When a loaded wheelbarrow is lifted, its handles bend upwards behind the tray. A link on each side is to pass part of that force into the tray's rear corner.

- Datum: the centre line of the handle tube, flat-oval, 38 x 20 mm, on edge. The link is welded to its flat inner flank.
- The other end meets a 3 mm steel pad on the tray, 165 mm from the datum along the link. The pad's face is about 37° out of square to the link.
- Thrust: up to about 1,400 N.
- It is exposed to rain and knocks.
- 40,000 a year are needed.

Solid round bar suits a link this short: it has no hollow to drain and needs no flattened ends. In S235 at 10 mm diameter, 1,400 N gives 18 MPa of plain compression. The weld on the bar's side brings the thrust in 5 mm off its axis, which adds about 71 MPa of bending: 89 MPa in all, against a yield point of 235 MPa. Over this length the bar would begin to yield, near 3.7 kN, before it buckled, near 32 kN.

It crosses the inner flank of the handle, 14° out of square to the tube, and starts about 13 mm below the tube's centre line, so there is bar on both sides of that line to weld. With the 165 mm to the pad, the length comes to about 178 mm.

The pad's end is sawn to a mitre of about 37°, so the bar bears on its whole face and the weld has no wedge-shaped gap to fill. The other end is a square cut. The piece is tumbled to take off the burrs and welded in bare; it is powder coated together with the finished weldment.

CAD program (FreeCAD, mm):

```python
"""Stay.

The origin is the middle of the square end, and x runs along the bar to the pad.
The handle's centre line, the brief's datum, passes at x = 12.7, 15 mm beside the bar's axis.
"""

from math import radians, tan

import FreeCAD as App
import Part
from FreeCAD import Vector

STAY_D = 10

# the stay's length to the pad, and the mitre that lies on the pad
length, mitre = 177.5731, 37.263

rise = STAY_D * tan(radians(mitre))
outline = Part.makePolygon([
    Vector(-STAY_D, -STAY_D, -STAY_D),
    Vector(length - rise, -STAY_D, -STAY_D),
    Vector(length + rise, STAY_D, -STAY_D),
    Vector(-STAY_D, STAY_D, -STAY_D),
    Vector(-STAY_D, -STAY_D, -STAY_D),
])
mitred = Part.Face(outline).extrude(Vector(0, 0, 2 * STAY_D))
bar = Part.makeCylinder(STAY_D / 2, length + STAY_D, Vector(0, 0, 0), Vector(1, 0, 0))
stay = bar.common(mitred)

result = stay
Part.show(result)
```
